Carrier between a servo's motor and its gears. Three axes at y = 0; z = 0 at the case joint.
- Case: pocket 37.2 x 17.2 down to -5; below it an open bay 17 wide from x = -18.5 to 1, but for 2.1 mm round each screw; lip 38.2 x 18.2, top at 0.8. The cover has a recess 38.5 x 18.5 that goes over this part's flange, and bears at 1.6. Screws, 1.8 mm, at ±17.65, ±7.65.
- x = -10.2: bearing, 6 mm bore, 2.5 wide, from -0.5; up to 310 N sideways. Output gear 13 across from -0.5, 17.5 from 1.2. Below: sensor 11.5 square x 4.5, face at -4.8, collar 5 x 1.6, 3 mm shaft passing up, fixing screw 2 mm at x = -2.65.
- x = 0.8: bush 5 x 2, top at -1.95, 160 N. Wheel 15.6 across above it, inserted sideways.
- x = 10.1: motor face at -4.8, boss 5 x 1.4, pinion 4.1 across up to -0.4. Above it a fixed 1.98 pin, inside a turning hat, 8 wide inside up to 3.35, brim 15.6 from -0.55; its pinion's foot is at 3.2.
- Grease. 100,000 a year.

Three axes have to keep their distances, so one moulding in PA6-GF30 carries all their lower seats. A machined plate would need the hollow boss and the bridge as extra pieces.

The flange rests on the case's lip, and a spigot goes into the pocket with 0.1 mm a side. Eight crush ribs, 0.04 mm oversize, take up that play and centre the cover as well.

The lower bearing sits on a 5.98 mm boss, bored 3.4 at the top for the sensor's shaft. It carries 310 N from a floor only 1.4 mm thick, so a collar and five spokes tie it to the rim, with ribs underneath.

Over the motor pinion stands a 7 mm turret, open toward the first wheel so that they can mesh. Its roof starts at z = 0, 0.4 above the pinion, and grips the fixed pin over 2.55 mm. The top ends at 3.15, just under the upper pinion's foot.

The rim drops to a sill at -1 beside the wheels. The first gear slides in over it before its pin. Walls and a screw boss below hold the sensor.

CAD program (CadQuery, mm):

```python
"""Gear deck."""

import math
import cadquery as cq

CASE_L = 40
CASE_W = 20
DRAFT, INSIDE_R = 0.6, 0.4
LIP_L, LIP_W, LIP_R = 38.2, 18.2, 1
UPPER_LIP_H = 0.8
LIP_PLAY = 0.15  # a side, in the covers
SCREW_PITCH_X, SCREW_PITCH_Y = 35.3, 15.3
SCREW_CLEAR_D = 2.1
SCREW_PLACES = [(i * SCREW_PITCH_X / 2, j * SCREW_PITCH_Y / 2) for i in (-1, 1) for j in (-1, 1)]
OUTPUT_X = -10.2
OUTPUT_TO_CENTRE, CENTRE_TO_MOTOR = 11, 9.3
CENTRE_X = OUTPUT_X + OUTPUT_TO_CENTRE
MOTOR_X = CENTRE_X + CENTRE_TO_MOTOR
PIN_D = 1.98  # the fixed pin above the motor
PIN_SEAT_D = PIN_D - 0.02
BUSH_L = 2
BUSH_SEAT_D = 4.96
EDGE = 0.15
LEAD_IN = 0.3
HAT_H = 5.5
SECOND_STUB_L = 1.75
SEAT_LEVEL, PLATE_UNDER, PLATE_TOP, SILL_TOP, RIM_TOP = -4.8, -3.7, -2.3, -1, 1.6
FIRST_LEVEL = -1.9
SECOND_LEVEL = -0.55
OUTPUT_LEVEL = -0.5
FACE_GAP = 0.05
SECOND_PINION_LEVEL = SECOND_LEVEL + HAT_H - SECOND_STUB_L
LOWER_BUSH_LEVEL = FIRST_LEVEL - FACE_GAP - BUSH_L
END_PIN_LEVEL = 0.6
BEARING_BORE = 6
BEARING_W = 2.5
INNER_RING_D = 7.1
JOURNAL_D = BEARING_BORE - 0.02
ROOM_W = 18.2
SPIGOT_PLAY, TRAY_CHAMFER, RIM_W, SKIRT_W = 0.1, 3.4, 1, 1.6
CRUSH, CRUSH_W, CRUSH_X, CRUSH_Y = 0.04, 1.2, 15, 5  # eight crush ribs centre the deck in the case, and the cover on the deck
WELL_D, WELL_GAP_W, GAP_W, GAP_DRAFT = 16, 5.6, 7.2, 3  # the rim gives way to the wheels
HUB_BORE_D, COLLAR_D, SPOKES = 3.4, 9.4, 5
TURRET_D, TURRET_H, BRIDGE_D, BRIDGE_UNDER, WINDOW_X = 7, 2.55, 4.6, 0, -1.2
REGISTER_D, DECK_BOSS_D, DECK_RIB_W = 5.05, 7.4, 1
POT_WALL_L, POT_WALL_T, POT_PLAY, POT_SCREW_OFFSET, POT_BOSS_D = 8, 1.2, 0.1, 7.55, 4.2
POCKET_L = 37.2
POCKET_W = 17.2
POT_W = 11.5
POT_H = 4.5
POT_COLLAR_H = 1.6
POT_PILOT_D = 1.6


def level(z, x=0, y=0):
    return cq.Workplane("XY", origin=(x, y, z))


def at_level(shapes, z):
    return shapes.filter(lambda s: abs(s.Center().z - z) < 0.01)


def drafted(profile, height, draft):
    """A prism from a level outline, up or down, that narrows by the draft (widens if negative)."""
    start = profile.val()
    end = start.offset2D(-abs(height) * math.tan(math.radians(draft)), "intersection")[0]
    return cq.Workplane(obj=cq.Solid.makeLoft([start, end.moved(cq.Location((0, 0, height)))], True))


def cone(x, z, r1, r2, height):
    """An upright cone, from its lower end."""
    return cq.Solid.makeCone(r1, r2, height, cq.Vector(x, 0, z), cq.Vector(0, 0, 1))


def chamfered_rect(length, width, c, z):
    """A rectangle with its corners cut off."""
    x, y = length / 2, width / 2
    return level(z).polyline([(x, c - y), (x, y - c), (x - c, y), (c - x, y), (-x, y - c), (-x, c - y), (c - x, -y), (x - c, -y)]).close()


def flatted_boss(x, d, flat, start, end, draft=0):
    """A round boss from one level to another, with a flat at a distance along x from its axis."""
    side = math.copysign(1, flat)
    lean = abs(end - start) * math.tan(math.radians(draft))
    plane = cq.Workplane("XZ", origin=(x, 0, 0))
    boss = (
        plane.polyline([(0, start), (side * d / 2, start), (side * (d / 2 - lean), end), (0, end)])
        .close()
        .revolve(360, (0, 0), (0, 1))
    )
    beyond = (
        cq.Workplane("XZ", origin=(x, 0, 0))
        .polyline([(flat, start), (side * d, start), (side * d, end), (flat - side * lean, end)])
        .close()
        .extrude(d, both=True)
    )
    return boss.cut(beyond)


def crush_rib(plane, offset, pocket, lip):
    """A web across the deck, whose edges stand tight in the case's pocket and in the cover's recess."""
    low, high = pocket / 2 + CRUSH, lip / 2 + LIP_PLAY + CRUSH
    edge = [(low - 2 * LEAD_IN, SEAT_LEVEL), (low, SEAT_LEVEL + 2 * LEAD_IN), (low, UPPER_LIP_H), (high, UPPER_LIP_H), (high, RIM_TOP - EDGE), (high - EDGE, RIM_TOP)]
    return (
        cq.Workplane(plane)
        .workplane(offset=offset)
        .polyline(edge + [(-u, z) for u, z in reversed(edge)])
        .close()
        .extrude(CRUSH_W / 2, both=True)
    )


def rim_gaps():
    """Where the deck's rim is cut down to a sill: the first gear slides in over it, and the second wheel turns above it."""
    height = RIM_TOP - SILL_TOP
    gap_l = GAP_W / 2 + CENTRE_TO_MOTOR + WELL_D / 2
    well_r = WELL_D / 2 + EDGE
    across = level(SILL_TOP, MOTOR_X + GAP_W / 2 - gap_l / 2).rect(gap_l, 3 * CASE_W)
    end = level(SILL_TOP, MOTOR_X + CASE_L / 2).rect(CASE_L, GAP_W)
    return (
        drafted(across, height, -GAP_DRAFT)
        .union(cone(MOTOR_X, SILL_TOP, well_r, well_r + height * math.tan(math.radians(GAP_DRAFT)), height))
        .union(drafted(end, height, -GAP_DRAFT))
    )


def turret_core():
    """The motor's register, running up into the room of its pinion."""
    return (
        cq.Workplane("XZ", origin=(MOTOR_X, 0, 0))
        .polyline([(0, SEAT_LEVEL), (REGISTER_D / 2, SEAT_LEVEL), (REGISTER_D / 2, PLATE_TOP), (BRIDGE_D / 2, BRIDGE_UNDER), (0, BRIDGE_UNDER)])
        .close()
        .revolve(360, (0, 0), (0, 1))
    )


spigot_l, spigot_w = POCKET_L - 2 * SPIGOT_PLAY, POCKET_W - 2 * SPIGOT_PLAY
pot_under, screw_x = SEAT_LEVEL - POT_H, OUTPUT_X + POT_SCREW_OFFSET

# flange on the case's lip and spigot in its mouth, with their crush ribs
deck = level(UPPER_LIP_H).rect(LIP_L, LIP_W).extrude(RIM_TOP - UPPER_LIP_H).edges("|Z").fillet(LIP_R)
spigot = drafted(level(UPPER_LIP_H).rect(spigot_l, spigot_w), SEAT_LEVEL - UPPER_LIP_H, DRAFT)
deck = deck.union(spigot.faces("<Z").edges().chamfer(LEAD_IN))
for way in (-1, 1):
    deck = deck.union(crush_rib("YZ", way * CRUSH_X, POCKET_W, LIP_W))
    deck = deck.union(crush_rib("XZ", way * CRUSH_Y, POCKET_L, LIP_L))

# the tray, with a collar and spokes that tie the lower bearing's boss to the rim
floor = chamfered_rect(spigot_l - 2 * RIM_W, spigot_w - 2 * RIM_W, TRAY_CHAMFER, PLATE_TOP)
deck = deck.cut(drafted(floor, RIM_TOP - PLATE_TOP, -DRAFT))
collar = level(PLATE_TOP, OUTPUT_X).circle(COLLAR_D / 2).extrude(SILL_TOP - PLATE_TOP)
for i in range(SPOKES):
    spoke = cq.Workplane("XY").box(spigot_l / 2 + OUTPUT_X - EDGE, DECK_RIB_W, SILL_TOP - PLATE_TOP, centered=(False, True, False))
    spoke = spoke.rotate((0, 0, 0), (0, 0, 1), 90 + i * 180 / (SPOKES - 1))
    collar = collar.union(spoke.translate((OUTPUT_X, 0, PLATE_TOP)))

# room for the wheels, which leaves the flange as a pad at each corner
well = (
    level(PLATE_TOP, CENTRE_X).circle(WELL_D / 2).extrude(SILL_TOP - PLATE_TOP)
    .union(level(PLATE_TOP, CENTRE_X).rect(WELL_GAP_W, CASE_W).extrude(SILL_TOP - PLATE_TOP))
)
deck = deck.cut(rim_gaps()).cut(well).union(collar.cut(well))
room = (
    level(UPPER_LIP_H, OUTPUT_X).circle(ROOM_W / 2).extrude(RIM_TOP - UPPER_LIP_H)
    .union(level(UPPER_LIP_H, OUTPUT_X).rect(GAP_W, CASE_W).extrude(RIM_TOP - UPPER_LIP_H))
    .union(level(UPPER_LIP_H, OUTPUT_X).rect(CASE_W, GAP_W).extrude(RIM_TOP - UPPER_LIP_H))
)
deck = deck.cut(room)
# the corners of the case, each as far as a radius round its screw
r = SCREW_CLEAR_D / 2
for height in (RIM_TOP, SEAT_LEVEL):
    for x, y in SCREW_PLACES:
        corner = level(UPPER_LIP_H, x + math.copysign(r, x), y + math.copysign(r, y)).rect(2 * r, 2 * r).offset2D(r)
        deck = deck.cut(drafted(corner, height - UPPER_LIP_H, -DRAFT))

# hollow boss for the lower bearing; its shoulder gives way to the first wheel
deck = deck.union(flatted_boss(OUTPUT_X, INNER_RING_D, JOURNAL_D / 2 + 0.03, PLATE_TOP, OUTPUT_LEVEL))
journal = level(OUTPUT_LEVEL, OUTPUT_X).circle(JOURNAL_D / 2).extrude(BEARING_W)
deck = deck.union(journal.faces(">Z").edges().chamfer(LEAD_IN))

# turret over the motor pinion, open toward the first wheel
deck = deck.union(flatted_boss(MOTOR_X, TURRET_D, WINDOW_X, PLATE_TOP, TURRET_H, DRAFT))
deck = deck.union(level(BRIDGE_UNDER, MOTOR_X).circle(BRIDGE_D / 2).extrude(SECOND_PINION_LEVEL - FACE_GAP - BRIDGE_UNDER))

# the roots of boss and turret are rounded, and the floors between the spokes
for d, height, root_r in ((INNER_RING_D, SILL_TOP, INSIDE_R), (TURRET_D, PLATE_TOP, INSIDE_R / 2)):
    deck = (
        at_level(deck.edges("%CIRCLE"), height)
        .filter(lambda e: math.isclose(e.radius(), d / 2, rel_tol=1e-6))
        .fillet(root_r)
    )
deck = at_level(deck.faces("|Z"), PLATE_TOP).sort(lambda f: f.Area())[:-1].edges().fillet(INSIDE_R)

# underside: cored out between a skirt, bosses on the three axes and their ribs; then the potentiometer's walls and screw boss
core_h = PLATE_UNDER - SEAT_LEVEL
axes = [(OUTPUT_X, 0), (CENTRE_X, 0), (MOTOR_X, 0)]
coring = (
    chamfered_rect(spigot_l - 2 * SKIRT_W, spigot_w - 2 * SKIRT_W, TRAY_CHAMFER - SKIRT_W, SEAT_LEVEL)
    .extrude(core_h)
    .cut(level(SEAT_LEVEL).rect(spigot_l, DECK_RIB_W).extrude(core_h))
    .cut(level(SEAT_LEVEL).pushPoints(axes).circle(DECK_BOSS_D / 2).extrude(core_h))
    .cut(level(SEAT_LEVEL).pushPoints(axes).rect(DECK_RIB_W, spigot_w).extrude(core_h))
)
deck = deck.cut(coring)
for way in (-1, 1):
    wall = level(PLATE_UNDER, OUTPUT_X, way * (POT_W + POT_PLAY + POT_WALL_T) / 2).rect(POT_WALL_L, POT_WALL_T)
    deck = deck.union(drafted(wall, pot_under - PLATE_UNDER, DRAFT))
pot_flat = OUTPUT_X + (POT_W + POT_PLAY) / 2 - screw_x
deck = deck.union(flatted_boss(screw_x, POT_BOSS_D, pot_flat, PLATE_UNDER, pot_under + POT_PLAY, DRAFT))

# bores
deck = deck.cut(level(SEAT_LEVEL, OUTPUT_X).circle(REGISTER_D / 2).extrude(POT_COLLAR_H + POT_PLAY))
deck = deck.cut(cone(OUTPUT_X, SEAT_LEVEL, HUB_BORE_D / 2 + 0.1, HUB_BORE_D / 2, OUTPUT_LEVEL + BEARING_W - SEAT_LEVEL))
deck = deck.cut(turret_core())
for x in (OUTPUT_X, MOTOR_X):
    deck = deck.cut(cone(x, SEAT_LEVEL, REGISTER_D / 2 + LEAD_IN, REGISTER_D / 2, LEAD_IN))
for x, d, floor_level, mouth in ((CENTRE_X, BUSH_SEAT_D, LOWER_BUSH_LEVEL, PLATE_TOP), (MOTOR_X, PIN_SEAT_D, END_PIN_LEVEL, SECOND_PINION_LEVEL - FACE_GAP)):
    deck = deck.cut(level(floor_level, x).circle(d / 2).extrude(mouth - floor_level))
    deck = deck.cut(cone(x, mouth - EDGE, d / 2, d / 2 + EDGE, EDGE))
deck = deck.cut(level(pot_under, screw_x).circle(POT_PILOT_D / 2).extrude(SEAT_LEVEL - pot_under))

result = deck
```
